Two idler gears in a robot's wrist each turn on a fixed pin that stands in a cast aluminium wall, in a 16 mm reamed hole 16 mm deep with a flat 34 mm seat round it. Counted from that seat, the gear's 20 × 47 × 14 mm roller bearing must begin at 12 mm, and a cover leaves 40 mm in all. The gears reverse constantly in oil mist; at peak, both meshes together push the pin sideways with 1 kN, and nothing may work loose between overhauls. That makes 300 pins a year.

The pin is held at one end only, so its foot has to bear the whole moment. The load acts at the bearing's middle, 19 mm from the seat: 1,000 × 19 / 402 mm³ = 47 N/mm² in the 16 mm foot. Plain C45, turned in one go, has ample strength, and oil mist makes a coating needless.

The foot is 14 mm long and 0.06 mm larger than its hole. This press fit stays tight in aluminium under reversing load. A 27 mm collar rests on the seat, which sets the height and squares the pin. It is 12 mm thick, so it also forms the bearing's shoulder.

The journal is 20.01 mm across, a light press in the inner ring. Behind the bearing, a groove 19 mm across and 1.3 mm wide takes a standard circlip. The pin ends 30.5 mm above the seat, well under the cover.

The part in CadQuery (millimetres):

```python
"""Idler pin."""

import cadquery as cq

BUSH_TIGHT = 0.06
SMALL_BEARING = (20, 47, 14)  # NUP204 C3, as both rings are pressed: bore, outside, width
CLIP_GROOVE = (19, 1.3)  # for a circlip DIN 471 20 x 1.2: across, wide
RIGHT_FLOOR = -174
TRAIN_5 = -182  # the gears' inner faces

IDLER_SEAT = RIGHT_FLOOR + 2


def clip_groove(shoulder):
    return shoulder + SMALL_BEARING[2], shoulder + SMALL_BEARING[2] + CLIP_GROOVE[1]


def idler_pin(shoulder):
    """Its pressed foot, its bearing seat and the circlip's groove."""
    foot, groove = 8 + BUSH_TIGHT / 2, clip_groove(shoulder)
    end = groove[0] + 4.5
    profile = [
        (0, -14),
        (foot, -14),
        (foot, 0),
        (13.5, 0),
        (13.5, shoulder),
        (JOURNAL_R, shoulder),
        (JOURNAL_R, groove[0]),
        (CLIP_GROOVE[0] / 2, groove[0]),
        (CLIP_GROOVE[0] / 2, groove[1]),
        (JOURNAL_R, groove[1]),
        (JOURNAL_R, end),
        (0, end),
    ]
    return (
        cq.Workplane("XZ")
        .polyline(profile)
        .close()
        .revolve(360, (0, 0, 0), (0, 1, 0))
        .faces("<Z")
        .edges()
        .chamfer(1)
        .faces(">Z")
        .edges()
        .chamfer(0.8)
    )


IDLER_LIP = 2
JOURNAL_R = SMALL_BEARING[0] / 2 + 0.005
PIN_SHOULDER = IDLER_SEAT - TRAIN_5 + IDLER_LIP

result = idler_pin(PIN_SHOULDER)
```
